The engine of a tamping rammer hangs behind the leg, where stones and trench walls reach its belly and sides; this part shields both and must take a 300 N sideways knock at its upper edge. From the engine's base, its front mounting face and mid-width, there are M8 threads in the base at ±55 mm, 47 and 122 mm back; a plastic rear cover, 244 mm wide there and closing by 1° a side rearward, wants M6 screws 172 mm back at heights of 48 and 70 mm; and a 24 mm oil filler 48 mm back, leaving at 18 mm height and rising 22° outward on the right, must stay within reach. Air has to pass, the engine runs at 120 °C, and 3,000 a year are needed.

One sheet can do this: a floor under the engine and a side folded up at each edge. I use 3 mm S235, laser cut, bent twice with a 5 mm inside radius and powder coated. No press tool is needed.

The fold lines are turned by 1°, so the sides lie flat on the tapering rear cover. Each side has two 6.6 mm holes for it, and the floor has four 9 mm holes for the engine's base.

A 300 N knock at the upper edge strains a side most across its slots. There, 66 mm below the edge, about 76 mm of sheet is left, with a modulus of 115 mm³: 300 x 66 / 115 = 172 MPa, below the yield of 235.

The front edge of each side slopes back, so the oil filler's dipstick draws out past it. Three slots a side, 16 mm wide, let air through.

The model, in CadQuery:

```python
"""Engine guard.

x = 0 is the engine's mid-width, its front mounting face is at y = 98 and its base at z = 490; y points rearward and z up.
"""

import math
import cadquery as cq

DRAFT = 1
SLOPE = math.tan(math.radians(DRAFT))
CLEAR = {6: 6.6, 8: 9, 10: 11, 12: 13}
ENGINE_BASE_Z = 490
ENGINE_FEET = [(x, y) for x in (55, -55) for y in (145, 220)]
GUARD_T = 3
GUARD_R = 5
REAR_X = 122
REAR_SCREW_Y = 281
GUARD_SCREW_Y = 270
GUARD_Y, GUARD_TOP = (140, 274), [(289, 566, 6), (268, 579, 10), (179, 546, 10)]
GUARD_SLOTS, GUARD_SCREWS_Z = [(185, 535), (215, 544), (245, 553)], (538, 560)

GUARD_FLOOR = [(-GUARD_R, GUARD_Y[1]), (-130, GUARD_Y[1]), (-130, 123), (-44, 123), (-GUARD_R - 8, GUARD_Y[0]), (-GUARD_R, GUARD_Y[0])]
GUARD_SIDE = [(y, ENGINE_BASE_Z + GUARD_R + 1) for y in GUARD_Y] + [corner[:2] for corner in GUARD_TOP]


def guard_slot(y, top):
    corners = [(y - 8, 509), (y + 8, 509), (y + 8, top), (y - 8, top - 5)]
    return cq.Workplane("YZ").polyline(corners).close().extrude(GUARD_T).edges("|X").fillet(4)


low, z = ENGINE_BASE_Z - GUARD_T, ENGINE_BASE_Z

# The right half, with the inner face of its side at x = 0
floor = cq.Workplane("XY", origin=(0, 0, low)).polyline(GUARD_FLOOR).close().extrude(GUARD_T)

fold = (
    cq.Workplane("XZ", origin=(0, GUARD_Y[0], 0))
    .moveTo(-GUARD_R - 1, low)
    .lineTo(-GUARD_R, low)
    .tangentArcPoint((GUARD_T, z + GUARD_R), relative=False)
    .lineTo(GUARD_T, z + GUARD_R + 1)
    .lineTo(0, z + GUARD_R + 1)
    .lineTo(0, z + GUARD_R)
    .tangentArcPoint((-GUARD_R, z), relative=False)
    .lineTo(-GUARD_R - 1, z)
    .close()
    .extrude(GUARD_Y[0] - GUARD_Y[1])
)

side = cq.Workplane("YZ").polyline(GUARD_SIDE).close().extrude(GUARD_T)
for y, top, radius in GUARD_TOP:
    side = side.edges(cq.selectors.NearestToPointSelector((GUARD_T / 2, y, top))).fillet(radius)
for y, top in GUARD_SLOTS:
    side = side.cut(guard_slot(y, top))

# GUARD_SCREW_Y is measured square to the machine, not along the drafted side
screw_y = GUARD_SCREW_Y / math.cos(math.radians(DRAFT))
side = side.cut(
    cq.Workplane("YZ")
    .pushPoints([(screw_y, height) for height in GUARD_SCREWS_Z])
    .circle(CLEAR[6] / 2)
    .extrude(GUARD_T)
)

# Turn to the draft, trim at the middle and mirror
guard = (
    floor.union(fold)
    .union(side)
    .rotate((0, 0, 0), (0, 0, 1), DRAFT)
    .translate((REAR_X + REAR_SCREW_Y * SLOPE, 0, 0))
    .intersect(cq.Workplane("XY").box(200, 400, 700, centered=False))
    .mirror("YZ", union=True)
)

guard = guard.cut(
    cq.Workplane("XY", origin=(0, 0, low))
    .pushPoints(ENGINE_FEET)
    .circle(CLEAR[8] / 2)
    .extrude(GUARD_T)
)

result = guard
```
